Twelve countersunk screws sit in a ring round each large connection of a robot arm. Cover them, so that dust and spatter don't fill their sockets and the arm wipes clean.

The screws lie in the middle of a seat 133 across and 12 wide. On one side the seat ends at a shoulder 136 across; on the other it is open to the next piece, which is also about 136. The adjoining barrel is 138 across, and nothing should stand out noticeably beyond that.

Service staff must be able to take the cover off and put it back by hand, many times, without tools or glue. It sees warm metal and the odd spark. Three per arm makes 900 a year.

A closed elastic ring needs no fastener, and staff can roll it off and on. Silicone stands heat and sparks better than most rubbers and keeps its stretch.

It is moulded 131.4 mm inside for the 133 mm seat. That is 1.2% of stretch, enough to hold it snugly and little enough to fit by hand. The width is 12 mm, the same as the seat, so it can't wander and covers the screws evenly to both sides.

The section is 2.6 mm thick. On the seat its outside comes to about 138 mm, level with the barrel, and it stands about 1 mm above the 136 mm neighbours. The outer edges are bevelled 0.4 mm so that a sleeve or cable doesn't catch there.

The plain section comes straight out of a simple compression mould, which suits 900 a year.

The part in build123d (millimetres):

```python
"""Shoulder band."""

import math
from functools import cache
from build123d import *

SINK = 0.1  # a countersunk head lies this far under a round face
LEAD = 0.5  # lead-in chamfer
FINE_CORD = 1
FACE_LAND = 0.5
GAP = 1.5  # between a housing's front and the next link
BAND_THICK, STRETCH = 1.5, 1.6  # depth of a band's seat; how much smaller than it the band is moulded
SLANT = 10  # of the parting between housing and cap
SPLINE_Z = -0.5
BEARING_WIDE = 7
WAVE_HIGH = 1.6
SPIRAL_GROOVE = 0.9
SPIRAL_EDGE = 1
PLATE_THICK, PILOT = 9, 1.5  # end plate and its pilot
SHIM = 0.5
BOARD_THICK = 1.6
CARRIER_THICK = 4
SPACER = 3
SIGNAL = 1.4
SIGNAL_PLUG = 2
BEND_RATIO = 3.2  # a cable's bending radius over its diameter


class Cable:
    """A kind of cable in the arm, with its plug: its cores lie side by side at a socket, and in a bundle elsewhere."""

    def __init__(self, core, pitch, plug, axis, bundle, colours):
        self.core, self.plug, self.axis, self.bundle, self.colours = core, plug, axis, bundle, colours
        self.row = [(k - (len(bundle) - 1) / 2) * pitch for k in range(len(bundle))]
        self.turn = BEND_RATIO * core


TRUNK = Cable(3.2, 7.2, 13, 4.2, [(-1.7, 1.3), (1.7, 1.3)], ("red", "black"))
BUS = Cable(2.5, 0, 2, 2.2, [(0, -2.2)], ("violet",))


class Seat:
    """A socket on a spigot, held by a ring of radial countersunk screws."""

    def __init__(self, outside, spigot, screw, length, count):
        self.outside, self.spigot, self.screw, self.length, self.count = outside, spigot, screw, length, count
        self.angles = [(k + 0.5) * 360 / count for k in range(count)]
        self.tapped = length + SINK + 1 - (outside - spigot) / 2


class Joint:
    """One size of joint. z points to the output and starts at the housing's front; x points along the branch."""

    def __init__(self, **sizes):
        self.__dict__.update(sizes)
        self.neck = self.barrel - 2  # the branch's diameter
        self.seat = Seat(self.neck - 2 * BAND_THICK, *self.socket)
        self.mid = GAP + self.band / 2  # middle of the band and its screws
        self.top = GAP + self.band + 1  # front of the output flange
        self.cross = self.mid - self.out  # where the branch's axis crosses
        self.end = self.cross - self.cap  # top of the cap
        self.mouth = self.branch + self.band / 2  # end of the branch
        self.room = self.barrel / 2 - self.wall
        self.ring_z = SPLINE_Z - self.spline_wide  # crossed roller bearing
        self.recess = self.front_ring + 1.8 * FINE_CORD  # in the circular spline, for the flange's pilot
        self.rear_ring = self.hat_bore + 2 * FACE_LAND  # bore of the O-ring behind the reducer
        self.hat_z = self.ring_z - self.ring_wide
        self.case_z = self.hat_z - self.hat_thick
        self.shoulder_z = self.case_z - self.case_flange
        self.ledge_z = self.shoulder_z - 3 * self.bolt - 3  # back of the housing's shoulder
        self.floor_z = self.shoulder_z + 1.5  # inside the motor case
        self.stack_z = self.floor_z - 1 - self.winding
        self.coil_z = self.stack_z - self.stack - self.winding
        self.pilot_z = self.coil_z - 2  # front of the end plate
        self.rear_z = self.pilot_z - SPIRAL_EDGE - SPIRAL_GROOVE  # front of the rear bearing
        self.lip_z = self.floor_z + BEARING_WIDE + WAVE_HIGH  # the wave spring bears on the motor case here
        self.plate_z = self.pilot_z - PILOT
        self.brake_z = self.plate_z - PLATE_THICK
        self.pillar = self.brake_long + 12
        self.carrier_z = self.brake_z - SHIM - self.pillar
        self.reader_z = self.carrier_z + BOARD_THICK
        self.code_z = self.carrier_z + 4  # face of both encoder rings
        self.spacer_z = self.carrier_z - CARRIER_THICK
        self.board_z = self.spacer_z - SPACER
        self.parts_z = self.board_z - BOARD_THICK  # the board's face that carries the parts
        self.tube_z = self.top + self.nut[1] + LEAD  # front of the cable tube
        self.spline_seat = self.ring_z - 1.5 * self.bolt + self.spline_screw  # the heads of the output flange's screws lie here
        self.nose = self.journal - 2
        self.pillar_shim = math.ceil(self.small)
        self.track = self.tube_bearing / 2 + 5  # the motor's encoder ring begins at this radius
        self.reader = 2 * self.track + 20
        self.reader_circle = self.reader - 6
        self.bolt_angles = [k * 360 / self.bolts for k in range(self.bolts)]
        self.pillar_angles = (self.pillar_angle, 180 - self.pillar_angle, 180 + self.pillar_angle, -self.pillar_angle)
        self.side = 1 if self.in_tube is not self.in_lane else -1  # the tube's supply socket lies on this side of the axis
        self.bus_r = self.board_hole / 2 + 1 + BUS.plug  # mouth of the tube's bus socket
        self.port_r = self.lead_r - BEND_RATIO * SIGNAL - SIGNAL_PLUG  # mouths of the encoder's and the thermistor's sockets

    def rim_z(self, x):
        return self.end + self.skirt - x * math.tan(math.radians(SLANT))

    def lugs(self):
        """Where the cap's posts stand on the housing."""
        spots = [polar(self.cap_circle / 2, a) for a in self.cap_angles]
        return [(x, y, round(self.rim_z(x) + 1.5, 1)) for x, y in spots]


SHOULDER = Joint(
    name="Shoulder", barrel=138, out=86, branch=82, cap=80, band=12, blend=4, skirt=20, corner=6,
    cap_circle=112, cap_angles=(30, 90, 150, 210, 270, 330), cap_screw=3, cap_wall=3,
    wall=5, socket=(124, 4, 12, 12), throat=109,
    size=32, teeth=81.3, spline=106, spline_wide=15.5, spline_circle=94, ring=131, ring_wide=22, ring_circle=120, race=5, hat_thick=4, hat_bore=108, front_ring=82,
    bolt=5, bolts=12, ring_screw=40, spline_screw=30,
    case=101, case_flange=6, stator=85, stack=30, winding=5.5, rim=2.2, air=63, rotor=51, wire=2,
    journal=40, bearing=52, seal=47, nose_seal=48, shaft_bore=32, tube=28, tube_seat=25, tube_bore=20, tube_bearing=32, nut=(30, 3.5),
    wave_thick=1.2, wave_free=2.8, preload=350,
    brake=80, brake_long=17, small=4, brake_screw=25, pillar_circle=91, pillar_angle=30,
    board=120, board_hole=20, pad=(20.5, 26.5, 15, 25), lane=55.5, lead_r=48.5, in_tube=TRUNK, in_lane=TRUNK,
    ratio=120, average=281, gear_peak=459, tilt=450, motor_torque=3.2, motor_peak=9, rpm=2700, brake_torque=3.5, rated=281, peak=400, speed=120)


def polar(r, angle):
    return r * math.cos(math.radians(angle)), r * math.sin(math.radians(angle))


def outline(points, plane=Plane.XY):
    """A closed sketch. A third number with a point is the radius of the arc that leads to it."""
    with BuildSketch(plane) as sketch:
        with BuildLine():
            for a, b in zip(points, points[1:] + points[:1]):
                RadiusArc(a[:2], b[:2], b[2]) if len(b) > 2 else Line(a[:2], b[:2])
        make_face()
    return sketch.sketch


def section(points):
    """Half the section of a round piece, as (radius, z)."""
    return outline(points, Plane.XZ)


def turned(points):
    with BuildPart() as part:
        revolve(section(points), Axis.Z)
    return part.part


def band_bore(j):
    return j.seat.outside - STRETCH


@cache
def make_band(j):
    """Rubber band over a socket's screws."""
    r, out, h = band_bore(j) / 2, j.neck / 2 + 0.3, j.band / 2
    return turned([(r, -h), (out - 0.4, -h), (out, 0.4 - h), (out, h - 0.4), (out - 0.4, h), (r, h)])


result = make_band(SHOULDER)
```
